A drone's arm folds down about this pin. It passes through two fork cheeks that measure 34 mm over their outsides, with reamed 8 mm holes, and through two bronze bushes between them, of 8 mm bore, each 7.5 mm long and 1 mm apart. Disc springs 1.85 mm high fill the gap beside the thinner cheek. The inner faces of the cheeks are 17.85 mm apart, and the thinner cheek is 7.15 mm. At full thrust the joint pulls across the pin with up to 2.3 kN. The arm is folded by hand, a few times a day, in rain and dust. In the field one person must be able to draw the pin out to change an arm, so one end is held by a standard DIN 6799 clip, size 6, which is 0.7 mm thick. Yearly need: 1,800.

A plain headed pin does this job: it goes in from one side, and taking off one clip frees it. It is turned from 420 stainless, which resists rain and can be hardened. At 48 HRC it outlasts the bronze it turns in. Hardening may warp it, so the running surface is ground afterwards to 7.94 mm, giving 0.06 mm of play in the bushes and cheeks.

Strength isn't critical. In double shear, 2.3 kN over two sections of 49.5 mm² is 23 MPa. Bending between bush and cheek is about 1,150 N × 9.2 mm / 49 mm³ = 215 MPa, far below what hardened 420 bears.

The head is 11 mm across and only 1.5 thick. From head to clip groove is 34.2 mm, so the cheeks aren't clamped. The groove is 6 mm in diameter and 0.75 wide, with 2.5 mm of pin beyond it. A 60° centre in that end supports the pin for turning. The head has no centre and is too thin to chuck, so the hardened pin is ground centreless, by plunging, with its head beside the wheels.

CAD program (CadQuery, mm):

```python
"""Fold pin."""

from math import pi, tan
import cadquery as cq

LEAD = 0.4  # lead-in chamfer at the pin's tail
CENTRE_HOLE = 1.8  # depth of the 60 degree centre in a turned pin or shaft
FORK_W = 34
PIN_D, PIN_PLAY, PIN_HEAD_D, PIN_HEAD_H, PIN_GROOVE_D, PIN_GROOVE_W, PIN_TAIL = 8, 0.06, 11, 1.5, 6, 0.75, 2.5


def profile(points):
    """Half a section through a round piece, as (radius, z) corners."""
    return cq.Workplane("XZ").polyline(points).close()


PIN_R, PIN_GRIP = (PIN_D - PIN_PLAY) / 2, FORK_W + 0.2
PIN_LENGTH = PIN_GRIP + PIN_GROOVE_W + PIN_TAIL

pin = profile([(0, -PIN_HEAD_H), (PIN_HEAD_D / 2, -PIN_HEAD_H), (PIN_HEAD_D / 2, 0), (PIN_R, 0), (PIN_R, PIN_LENGTH - LEAD), (PIN_R - LEAD, PIN_LENGTH),
               (CENTRE_HOLE * tan(pi / 6), PIN_LENGTH), (0, PIN_LENGTH - CENTRE_HOLE)]).revolve(360, (0, 0), (0, 1))
groove = (  # groove for DIN 6799 6
    cq.Workplane("XY", origin=(0, 0, PIN_GRIP))
    .circle(PIN_D)
    .circle(PIN_GROOVE_D / 2)
    .extrude(PIN_GROOVE_W)
)

result = pin.cut(groove)
```
